An air cylinder's piston needs a rod to carry 3.5 kN of push and 3.0 kN of pull to a tool over a 25.4 mm stroke, and about 13 kN for an instant when the piston stops at either end. With the rod in, and measured inward from the head's outer face, a U-cup for a 19.05 mm rod lies from 1.3 to 4.3 mm, a 19.07 mm bronze bush from 4.3 to 13.3 mm, and the floor of the piston's 19.05 mm socket at 42.1 mm, where a 3/8-24 screw enters the rod by 11.05 mm. The tool has a 1/2-20 UNF stud that enters 14 mm, and a 5/8 inch spanner must reach the rod in this position. The head is slid over the rod at assembly, so the tip must not cut the seal; 2,000 a year are wanted.

Flats 3.2 mm long have to show when the rod is in, so the rod is 42.1 + 3.2 = 45.3 mm long. The two threaded holes share that length: 16 mm of full thread for the tool and 11.5 mm for the piston screw leave 4.2 mm of steel between the drill points.

The tip is a 17.5 mm neck, and a 20 degree cone widens it to the shank, to spread the seal gently. The flats end in a sharp shoulder on this cone. With a tip 3.5 mm long the shoulder would be about 18.8 mm across, wider than the seal's free lips at 18.65 mm, and could cut them as the head slides on. The tip is therefore 4.2 mm long, which makes the shoulder 18.3 mm across. The bush centres the rod before the tip reaches the seal, so the lips pass the shoulder with almost 0.2 mm to spare all round and first touch the cone beyond the flats. Neck, cone and flats all end within 4.2 mm of the tip, 0.3 mm short of the seal with the rod in, and stay clear of it throughout the stroke. At the flats about 106 mm² remain around the tool thread, which makes 33 MPa under full push and 123 MPa when the piston stops, well within what C45 carries.

It is turned and tapped at both ends, the flats are milled and deburred, and the shank is ground to 18.98 mm. Hard chrome of 20 microns, with the threads masked, brings it to 19.02 mm, and it is polished for the seal.

The part in CadQuery (millimetres):

```python
"""Rod, with its piston end on z = 0 and its tip up. With the rod in, the head's outer face is at z = 42.1.

The discs are the head and the rear cap; the cylinder's tube is seated between them.
"""

from math import radians, tan
import cadquery as cq

STROKE = 25.4
DISC_T = 12.7
GAP = 36.5  # between the discs
EDGE = 0.3  # chamfer on rims and mouths
LEAD = 0.5  # lead-in of seats and spigots
DRILL_POINT = 140
TAP_LEAD = 2.5  # pitches at a tap's tip that leave no full thread
SEAT_DEPTH = 1.1  # how deep the tube sits in each disc
SEAT_Z = DISC_T - SEAT_DEPTH  # the floor, from a disc's outer face
TUBE_L = GAP + 2 * SEAT_DEPTH
ROD_SIZE = 19.05
PISTON_T = TUBE_L - STROKE
RELIEF_DEPTH = 2.1
SOCKET_DEPTH = 3  # for the rod
SOCKET_Z = PISTON_T - RELIEF_DEPTH - SOCKET_DEPTH
SCREW_D = 9.525
SCREW_PITCH = 25.4 / 24
CHROME = 0.02
ROD_D = ROD_SIZE - 0.03 - 2 * CHROME  # f7 once it is plated
ROD_HOME = 3.2  # the tip above the head when retracted
ROD_L = TUBE_L - SOCKET_Z + SEAT_Z + ROD_HOME
TIP_D, TIP_L, TIP_ANGLE = 17.5, 4.2, 20  # a neck, and the cone that leads the rod through its seal; the flats end inside the free lips
NECK_L = TIP_L - (ROD_D - TIP_D) / 2 / tan(radians(TIP_ANGLE))
FLATS_AF, FLATS_L = 15.875, 3.2  # 5/8 in spanner
TOOL_D, TOOL_PITCH = 12.7, 25.4 / 20  # 1/2-20 UNF for the tool
TOOL_THREAD_L, TOOL_DRILL_D, TOOL_DRILL_L = 16, 11.5, 21.5
TOOL_TAP_L = TOOL_THREAD_L + TAP_LEAD * TOOL_PITCH
SCREW_THREAD_L, SCREW_DRILL_D, SCREW_DRILL_L = 11.5, 8.5, 16
SCREW_TAP_L = SCREW_THREAD_L + TAP_LEAD * SCREW_PITCH


def point_length(d, angle=DRILL_POINT):
    """Height of a cone of that diameter and included angle."""
    return d / 2 / tan(radians(angle / 2))


def turned(*corners):
    """A solid through (radius, z) corners, revolved about Z."""
    return cq.Workplane("XZ").polyline(corners).close().revolve(360, (0, 0), (0, 1))


def tapped_hole(d, tap_l, drill_d, drill_l):
    """A blind tapped hole from z = 0 down: chamfer, thread to the tap's tip, tap drill and point."""
    return turned(
        (0, 0),
        (d / 2 + EDGE, 0),
        (d / 2, -EDGE),
        (d / 2, -tap_l),
        (drill_d / 2, -tap_l),
        (drill_d / 2, -drill_l),
        (0, -drill_l - point_length(drill_d)),
    )


r, tip_r = ROD_D / 2, TIP_D / 2
tool_hole = tapped_hole(TOOL_D, TOOL_TAP_L, TOOL_DRILL_D, TOOL_DRILL_L)
screw_hole = tapped_hole(SCREW_D, SCREW_TAP_L, SCREW_DRILL_D, SCREW_DRILL_L)
rod = turned(
    (0, 0),
    (r - LEAD, 0),
    (r, LEAD),
    (r, ROD_L - TIP_L),
    (tip_r, ROD_L - NECK_L),
    (tip_r, ROD_L - EDGE),
    (tip_r - EDGE, ROD_L),
    (0, ROD_L),
)
# Spanner flats
flats = (
    cq.Workplane("XY", origin=(0, 0, ROD_L))
    .rarray(1, FLATS_AF + ROD_SIZE, 1, 2)
    .rect(2 * ROD_SIZE, ROD_SIZE)
    .extrude(-FLATS_L)
)
rod = rod.cut(flats)
rod = rod.cut(tool_hole.translate((0, 0, ROD_L)))
# Thread for the piston screw
rod = rod.cut(screw_hole.rotate((0, 0, 0), (1, 0, 0), 180))

result = rod
```
